This case stands on a sewer crawler's deck and keeps its camera lift's drive dry, with up to 0.5 bar either way across its walls. From the lift shaft's axis forward, and from the deck up, in mm: the shaft, at height 22, runs in two caps with 31 spigots, flanged 35 either side of centre. Its crank hub is 27 across and 37.4 wide. The screw block, 38 wide, reaches from -40 to 38.5 with its top at 11; a 28 motor follows to 128.5, axis at -3. Link pivots sit at (40, 5), 39 out, and gas spring feet at (189, 11), 29 out. A 14 mm camera looks back at height 22. An M12 x 1.5 connector faces forward at (47, 35), its cable running on above the motor. The deck's O-ring is 266 x 47, centred at 64.5. Arms swing 41 out; the screw pushes 1 kN. Yearly: 150.

At 150 a year I mill it from 6061-T6: no pattern to pay for, and no pores in a wall that holds gas. It is hollowed from below, stepped from above, then line-bored so that both caps share one axis.

The rear part is 70 mm wide and 44 high, which leaves the arms room and gives the crank hub a cavity 41 mm high. The walls beside the crank are 14.5 mm thick and carry the cap spigots. The shaft's caps and the screw block both bolt to this piece, so the 1 kN between them closes inside it and doesn't load the deck.

Over the motor the case drops to 26 mm, under the connector's cable. Its side walls are 11 mm thick there, wide enough for the O-ring and the M4 threads from below. Low bosses on the flanks carry the pivot seats for links and gas springs. The rear roof is 3 mm, or 2.4 under a shallow sunk panel.

CAD program (FreeCAD, mm):

```python
"""Lift housing. Case of the crank and its lead screw, with the motor's cover in front of it, hollowed from below.

x points forward, y left, z up from the deck. x = 0 lies 73 ahead of the lift shaft's axis, so the brief's lengths forward are x + 73.
"""

import math
import FreeCAD as App
import Part
from FreeCAD import Vector

X, Y, Z = Vector(1, 0, 0), Vector(0, 1, 0), Vector(0, 0, 1)
SIDES = (-1, 1)  # right, left
PITCH = {1.6: 0.35, 2: 0.4, 2.5: 0.45, 3: 0.5, 4: 0.7, 5: 0.8, 6: 1, 8: 1.25}
AXLE_Z = 110
HULL_TOP = 51
DECK_Z = AXLE_Z + HULL_TOP
DECK_T = 12
LIFT_X = -73
LIFT_Z = 195
DROP = (40, -17)
LINK_REAR = (LIFT_X + DROP[0], LIFT_Z + DROP[1])
BOX_Z = DECK_Z + DECK_T
BOX_REAR, BOX_FRONT, BOX_Y, BOX_H = -145, -26, 35, 44
NOSE_FRONT, NOSE_Y, NOSE_H, BOX_ROOF = 128, 26, 26, 3
BOX_PANEL, BOX_PANEL_DEPTH = (92, 40, 5.5), 0.6  # sunk panel in the roof
BOX_SCREWS = [(x, s * y) for x, y in ((-134.5, 14), (-10, 18.7), (45, 18.7), (100, 18.7)) for s in SIDES]
CONNECTOR_Z = 208
CAP_BORE = 31
CAP_PCD = 36.6
SCREW_DROP = 25
BLOCK_Y = 19
BLOCK_Z = 14
BLOCK_SCREWS, BLOCK_DOWELS = [(x, y) for x in (-27.5, 27.5) for y in (-15, 15)], [(-35.5, y) for y in (-14, 14)]
BLOCK_DOWEL_D = 5
HOST_Y = 39
STRUT_FOOT, STRUT_LUG_Y = (116, 184), 29
PIVOT_D = 6
PIVOT_L = 9.1
PIVOT_SCREW = 16
REAR_SCREWS = [(y, z) for y in (-24, 24) for z in (-9, 9)]


def polar(r, angle):
    return r * math.cos(math.radians(angle)), r * math.sin(math.radians(angle))


def bolt_circle(d, count, start=0):
    return [polar(d / 2, start + k * 360 / count) for k in range(count)]


def rounded_block(x, length, width, radius, height, z=0):
    """Block with rounded upright edges, centred on (x, 0), standing on z."""
    block = Part.makeBox(length, width, height, Vector(x - length / 2, -width / 2, z))
    return block.makeFillet(radius, [e for e in block.Edges if e.BoundBox.ZLength > height / 2])


def bore(mouths, way, *steps):
    """Stepped holes: each step is (diameter, depth from the mouth)."""
    return [Part.makeCylinder(d / 2, depth, Vector(*mouth), way) for d, depth in steps for mouth in mouths]


def tap(mouths, way, m, screw):
    """Blind tapped holes for screws that go in by `screw`: the thread runs on 1.6 pitches, the core as much again."""
    return bore(mouths, way, (m, screw + 1.6 * PITCH[m]), (m - PITCH[m], screw + 3.2 * PITCH[m]))


def lead_in(mouths, way, d, size=0.5):
    return [Part.makeCone(d / 2 + size, d / 2, size, Vector(*mouth), way) for mouth in mouths]


def rim_edges(part, at):
    """The edges that lie level at a height."""
    return [e for e in part.Edges if abs(e.CenterOfMass.z - at) < 0.01]


def lift_opening(height):
    """Opening in the deck and under the lift housing: screw block behind, motor in front."""
    return [
        rounded_block(LIFT_X, 110, 2 * BLOCK_Y + 3, 5.5, height),
        rounded_block(40, 130, 30, 5.5, height),
    ]


CAP_SCREWS = bolt_circle(CAP_PCD, 3, 90)


def pivot_seat(mouth, way):
    """Pilot for a pivot sleeve, with the M4 thread under it."""
    return bore([mouth], way, (PIVOT_D, 2)) + tap([mouth], way, 4, PIVOT_SCREW - PIVOT_L)


shaft_z, pad = LIFT_Z - BOX_Z, LIFT_Z - SCREW_DROP + BLOCK_Z - BOX_Z

nose = rounded_block((BOX_FRONT - 10 + NOSE_FRONT) / 2, NOSE_FRONT - BOX_FRONT + 10, 2 * NOSE_Y, 5, NOSE_H)
nose = nose.makeChamfer(1, rim_edges(nose, NOSE_H))
box = rounded_block((BOX_REAR + BOX_FRONT) / 2, BOX_FRONT - BOX_REAR, 2 * BOX_Y, 3, BOX_H)
box = box.makeChamfer(1.5, rim_edges(box, BOX_H))
box = box.fuse(nose).removeSplitter()

length, width, radius = BOX_PANEL
cuts = [rounded_block((BOX_REAR + BOX_FRONT) / 2, length, width, radius, BOX_PANEL_DEPTH, BOX_H - BOX_PANEL_DEPTH)]
for (x, z), y in ((LINK_REAR, HOST_Y), (STRUT_FOOT, STRUT_LUG_Y)):
    box = box.fuse(rounded_block(x, 14, 2 * y, 1.5, z - BOX_Z + 6)).removeSplitter()
    for s in SIDES:
        cuts += pivot_seat((x, s * y, z - BOX_Z), Y * -s)
cuts += lift_opening(pad)
cuts.append(rounded_block(33, 144, 30, 5.5, NOSE_H - BOX_ROOF))
cuts.append(rounded_block(LIFT_X, 40, 2 * BLOCK_Y + 3, 5.5, BOX_H - BOX_ROOF))
cuts.append(rounded_block(LIFT_X - 8, 94, 18, 5.5, BOX_H - BOX_ROOF))
cuts += tap([(x, y, 0) for x, y in BOX_SCREWS], Z, 4, 8)
cuts += tap([(LIFT_X + x, y, pad) for x, y in BLOCK_SCREWS], Z, 4, 7)
cuts += bore([(LIFT_X + x, y, pad) for x, y in BLOCK_DOWELS], Z, (BLOCK_DOWEL_D, 5))
for s in SIDES:
    mouth = [(LIFT_X, s * BOX_Y, shaft_z)]
    cuts += bore(mouth, Y * -s, (CAP_BORE, BOX_Y - BLOCK_Y))
    cuts += lead_in(mouth, Y * -s, CAP_BORE)
    cuts += tap([(LIFT_X + x, s * BOX_Y, shaft_z + z) for x, z in CAP_SCREWS], Y * -s, 3, 5)
cuts += bore([(BOX_REAR, 0, shaft_z)], X, (14, 20))  # rear camera
cuts += tap([(BOX_REAR, y, shaft_z + z) for y, z in REAR_SCREWS], X, 3, 6)
cuts += bore([(BOX_FRONT, 0, CONNECTOR_Z - BOX_Z)], X * -1, (12, 12))  # M12 x 1.5 for the head cable's connector

for tool in cuts:
    box = box.cut(tool)

result = box.removeSplitter()
Part.show(result)
```
